- Connects a soft hose to the wall of a chiller's coolant tank. Each tank has three, so 6,000 are needed a year.
- Tank wall: 1 mm stainless 304 with a 12.1 mm hole. Its outer face is the datum.
- On the wall lies 10 mm of foam with a 17 mm hole. The hose and its clamp must stay clear of the foam.
- Hose: silicone, 8 mm bore, 12 mm outside, held by an ear clamp 5 mm wide whose middle is 5.5 mm from the hose's end.
- At one of the three places a dip tube, 8 mm outside and 6 mm inside, is welded to the inner end.
- Flow: 2.5 L/min of water-glycol at -10 to 25 °C, at 0.6 bar at most.

This fitting has to be tight in a 1 mm wall and hold a hose beyond 10 mm of insulation. I turn it from stainless 304, the steel of the tank, so that it can be TIG-welded in.

A 12 mm pilot, 3 mm long, enters the hole, and a 1 mm shoulder stops on the wall and sets the nipple square. The pilot's end also gives the dip tube a flat face to be welded to.

The 14 mm body is 12 mm long, so the hose starts 2 mm outside the foam. Next come 11 mm of plain 8 mm spigot for the clamp, and then a barb of 9.4 mm that stretches the hose by 1.4 mm. The clamp sits behind the barb, so the hose can't slide off under it. Pressure pulls with only 0.06 x 69 = 4 N.

The bore is 6 mm, like the dip tube's. At 2.5 L/min the coolant runs at 41.7 / 0.283 = 147 cm/s. The spigot keeps a 1 mm wall.

CAD program (OpenSCAD, mm):

```openscad
// Hose nipple. Welded into the tank

$fn = 96;

BARB_L = 18;
BORE = 6;
NIPPLE_D = 14;
NIPPLE_L = 12;
WELD_IN = 3;
SHOULDER = 1;

// Outline of a barb for 8 mm hose, from its root at z to its tip.
function barb(z) = [
    [4, z],
    [4, z + BARB_L - 7],
    [4.7, z + BARB_L - 5],
    [3.9, z + BARB_L]
];

// Outline of the step by which a fitting sits square in the tank's wall, with its shoulder at z.
function pilot(d, z = 0) = [
    [d / 2 - SHOULDER, z - WELD_IN],
    [d / 2 - SHOULDER, z],
    [d / 2, z]
];

NIPPLE = concat(pilot(NIPPLE_D), [[NIPPLE_D / 2, NIPPLE_L]], barb(NIPPLE_L));

rotate_extrude()
    polygon(concat(
        [[BORE / 2, -WELD_IN]],
        NIPPLE,
        [[BORE / 2, NIPPLE_L + BARB_L]]
    ));
```
